Hand shears must stay shut in a pouch. This part turns on one handle and holds a post on the other.

Datum: its pivot axis, and the outer face of the handle.

- Pivot: a neck 6 mm in diameter and 4.2 mm long under a 9.8 mm screw head. A washer and two disc springs take the first 2.7 mm and press this part against the head with 135 N.
- Post: 6 mm in diameter, 24 mm from the pivot with the handles shut, under a 9.8 mm head whose underside is 5 mm above the handle's face.
- The handles push apart with 29 N at the post. They may reopen by 2 degrees at most; the post moves 0.5 mm per degree.
- A gloved thumb swings it across and back. Friction at the pivot is about 150 N mm, and the thumb should need no more than 15 N.
- Rain and grit.

Make 100,000 a year.

The neck leaves 4.2 - 2.7 = 1.5 mm, so this is a plate of that thickness. It passes 0.8 mm under the post's head. At this volume it comes from a progressive die in C45, then is hardened, tumbled and nickel plated. A 2 mm pilot hole locates the strip.

The notch is wider at its mouth than at its root, so it finds the post easily. At rest the post can move out about 0.6 mm, including play at the pivot, which is 1.2 degrees of handle. The hook is 3.4 mm wide at its thinnest, and 29 N bends it to only about 50 MPa.

For the thumb, one long edge is bent up into a tab 15 mm long that stands 3.9 mm above the plate. It is centred 17 mm from the pivot, so 150 N mm of friction takes about 9 N. The inside bend radius is 1.5 thicknesses. An embossed oval, 1 mm high, lies between pivot and notch.

CAD program (FreeCAD, mm):

```python
"""Latch. The pivot axis is at x = y = 0; z = 0 is the plate's underside, 2.7 mm above the handle's outer face."""

import math

import FreeCAD as App
import Part
from FreeCAD import Vector

NECK_D = 6
LATCH_T, LATCH_R, LATCH_HOLE = 1.5, 6.8, NECK_D + 0.2
LATCH_OUTLINE = [
    (-LATCH_R, LATCH_R, LATCH_R - 0.1), (-LATCH_R, -LATCH_R, LATCH_R - 0.3), (8, -6.1, 30), (18.3, -7, 1.5),
    (21.7, NECK_D / 2, NECK_D / 2), (27.9, NECK_D / 2, NECK_D / 2), (26.4, -9.5, 1.2), (36, -1.5, 2), (26.5, LATCH_R, 2)]
TAB_X, TAB_L, TAB_H, TAB_R, TAB_CORNER = 17, 15, 5.4, 1.5 * LATCH_T, 1.5
BOSS_X, BOSS_L, BOSS_W, BOSS_H = 9.2, 5.5, 3.5, 1
PILOT, PILOT_D = (14.8, -2.2), 2
Z = Vector(0, 0, 1)


def outline(corners):
    """A closed line through corners (x, y, radius)."""
    points = [Vector(x, y, 0) for x, y, _ in corners]
    arcs = []
    for i, (x, y, radius) in enumerate(corners):
        corner = points[i]
        before = (points[i - 1] - corner).normalize()
        after = (points[(i + 1) % len(points)] - corner).normalize()
        half = before.getAngle(after) / 2
        reach = radius / math.tan(half)
        start, end = corner + before * reach, corner + after * reach
        middle = corner + (before + after).normalize() * (radius / math.sin(half) - radius)
        arcs.append((start, middle, end))
    edges = []
    for i, (start, middle, end) in enumerate(arcs):
        edges.append(Part.makeLine(arcs[i - 1][2], start))
        edges.append(Part.Arc(start, middle, end).toShape())
    return Part.Wire(edges)


def tab_point(y, z):
    """A point of the thumb tab's profile."""
    return Vector(TAB_X - TAB_L / 2, y, z)


def tab_bend(radius):
    """A quarter arc from the plate up into the thumb tab."""
    z = LATCH_T + TAB_R
    diagonal = radius * math.sqrt(0.5)
    return Part.Arc(
        tab_point(LATCH_R, z - radius),
        tab_point(LATCH_R + diagonal, z - diagonal),
        tab_point(LATCH_R + radius, z),
    ).toShape()


# thumb tab
out = LATCH_R + TAB_R
profile = Part.Wire([
    tab_bend(TAB_R + LATCH_T),
    Part.makeLine(tab_point(out + LATCH_T, TAB_R + LATCH_T), tab_point(out + LATCH_T, TAB_H)),
    Part.makeLine(tab_point(out + LATCH_T, TAB_H), tab_point(out, TAB_H)),
    Part.makeLine(tab_point(out, TAB_H), tab_point(out, LATCH_T + TAB_R)),
    tab_bend(TAB_R),
    Part.makeLine(tab_point(LATCH_R, LATCH_T), tab_point(LATCH_R - 1, LATCH_T)),
    Part.makeLine(tab_point(LATCH_R - 1, LATCH_T), tab_point(LATCH_R - 1, 0)),
    Part.makeLine(tab_point(LATCH_R - 1, 0), tab_point(LATCH_R, 0)),
])
tab = Part.Face(profile).extrude(Vector(TAB_L, 0, 0))
tab_corners = [e for e in tab.Edges if e.BoundBox.ZMin > TAB_H - 0.1 and e.BoundBox.XLength < 0.1]
tab = tab.makeFillet(TAB_CORNER, tab_corners)

# embossed oval
straight = BOSS_L - BOSS_W
top_r, bottom_r = BOSS_W / 2, BOSS_W / 2 + BOSS_H
half_cone = Part.makeCone(bottom_r, top_r, BOSS_H, Vector(0, 0, 0), Z, 180)
left = half_cone.rotated(Vector(0, 0, 0), Z, 90).translated(Vector(BOSS_X - straight / 2, 0, 0))
right = half_cone.rotated(Vector(0, 0, 0), Z, -90).translated(Vector(BOSS_X + straight / 2, 0, 0))
section = Part.makePolygon([
    Vector(BOSS_X - straight / 2, y, z)
    for y, z in [(-bottom_r, 0), (bottom_r, 0), (top_r, BOSS_H), (-top_r, BOSS_H), (-bottom_r, 0)]
])
middle = Part.Face(section).extrude(Vector(straight, 0, 0))
oval = middle.multiFuse([left, right]).removeSplitter()
top_edges = [e for e in oval.Edges if e.BoundBox.ZMin > BOSS_H / 2]
boss = oval.makeFillet(1.5, top_edges).translated(Vector(0, 0, LATCH_T))

holes = [
    Part.makeCylinder(LATCH_HOLE / 2, LATCH_T),
    Part.makeCylinder(PILOT_D / 2, LATCH_T, Vector(*PILOT, 0)),
]

plate = Part.Face(outline(LATCH_OUTLINE)).extrude(Vector(0, 0, LATCH_T))
result = plate.fuse(tab).fuse(boss).cut(oval)
for hole in holes:
    result = result.cut(hole)
result = result.removeSplitter()
Part.show(result)
```
